This is the soft stop at the far end of a ball screw slide, fixed to the flat face of a cored end plate, where a carriage with 15 kg on it may arrive at 0.1 m/s with 148 N of motor thrust behind it. Seen from the carriage, with heights from the slide's base, the plate has two 3 mm holes, 4 mm deep, at ±9.5 mm, 20 up, and two open pockets, 6.5 mm wide and 5 mm high, centred at ±13.5 mm, 26 up; a 12 mm bearing on the screw's end must pass through the stop at 23 up during assembly; and a grease nipple, 4 mm across, stands 4 mm out of the carriage at 7.3 mm to the right, 28.6 up, with a pocket 2.5 mm deep in the plate behind it. The carriage is 11 mm from the plate at the end of its working stroke, the rail's channel is 40 mm wide with its floor at 8 up, and 3,000 stops a year are needed for indoor use.

The bearing decides the middle: a 12.6 mm bore lets it through, with a ring of 15 mm outside round it. The pad spreads to 25 mm wide below and narrows to a 9 mm lug on top, which leaves the nipple's place free. A round notch of 4.2 mm takes a little off the ring there.

I mould it in TPE, 5 mm thick. That leaves 6 mm of free overrun, and the nipple, standing out 4 mm, has 1 mm of buffer and 2.5 mm of pocket ahead of it. So the pad can give 3.5 mm before metal meets metal. The thrust of 148 N on about 190 mm² is 0.8 MPa. The pad's upper corners hang over the plate's two pockets by about 9 mm² in all, and the peg holes, 3.6 mm wide at their mouths, take another 20 mm². The draft makes the back larger than the front, about 200 mm², so about 170 mm² bears on the plate, at 0.9 MPa.

Two barbed pegs are moulded on, 3.4 mm over the barbs and 3 mm long. They push into the plate's 3 mm holes, so no screws are needed. The sides have 1 degree of draft away from the plate.

CAD program (CadQuery, mm):

```python
"""End buffer. z runs from the plate toward the carriage, y up from the slide's base, x to the right as seen from the carriage; NIPPLE_AT has its x the other way."""

import math
import cadquery as cq

AXIS_Z = 23
BARB_PITCH = 1.2
NIPPLE_AT = (-7.3, 28.6)
DRAFT = 1
END_BUFFER_T, LUG_W, LUG_TOP, END_BUFFER_X, END_BUFFER_Z = 5, 9, 30.8, 12.5, (15, 25.8)
END_BUFFER_BORE, END_BUFFER_RING, NIPPLE_NOTCH = 12.6, 15, 4.2  # it passes over the far bearing and clears the nipple
BUFFER_PEGS = [(side * 9.5, 20) for side in (-1, 1)]
BUFFER_PEG_ROOT = 3.05
BUFFER_PEG_D = 3.4
BUFFER_PEG_L = 3


def both_sides(half):
    return half + [(-x, z) for x, z in reversed(half)]


def turned(outline):
    """A solid of revolution about z from (radius, z) points."""
    return cq.Workplane("XZ").polyline(outline).close().revolve(360, (0, 0), (0, 1))


def barbs(root, crest, tip, count):
    """(radius, z) of a barbed shank, up from its tip; it goes in toward -z and holds against a pull."""
    return [(0, tip)] + [point for k in range(count) for point in ((root / 2, tip + k * BARB_PITCH), (crest / 2, tip + (k + 1) * BARB_PITCH))] + [(root / 2, tip + count * BARB_PITCH)]


def rounded_outline(points, radius):
    return cq.Sketch().polygon([*points, points[0]]).vertices().fillet(radius)


low, top = END_BUFFER_Z
lean = END_BUFFER_T * math.tan(math.radians(DRAFT))
outline = rounded_outline(both_sides([(END_BUFFER_X, low), (END_BUFFER_X, top), (LUG_W / 2, top), (LUG_W / 2, LUG_TOP)]), 0.5)
ring = cq.Solid.makeCone(END_BUFFER_RING / 2, END_BUFFER_RING / 2 - lean, END_BUFFER_T, pnt=cq.Vector(0, AXIS_Z, 0))
bore = cq.Solid.makeCone(END_BUFFER_BORE / 2, END_BUFFER_BORE / 2 + lean, END_BUFFER_T, pnt=cq.Vector(0, AXIS_Z, 0))
notch = cq.Solid.makeCone(NIPPLE_NOTCH / 2, NIPPLE_NOTCH / 2 + lean, END_BUFFER_T, pnt=cq.Vector(-NIPPLE_AT[0], NIPPLE_AT[1], 0))
buffer = (
    cq.Workplane("XY")
    .placeSketch(outline)
    .extrude(END_BUFFER_T, taper=DRAFT)
    .union(cq.Workplane(obj=ring))
    .cut(cq.Workplane(obj=bore))
    .cut(cq.Workplane(obj=notch))
)

peg = turned([*barbs(BUFFER_PEG_ROOT, BUFFER_PEG_D, -BUFFER_PEG_L, 2), (BUFFER_PEG_ROOT / 2, 0), (0, 0)])
for x, y in BUFFER_PEGS:
    buffer = buffer.union(peg.translate((x, y, 0)))

result = buffer
```
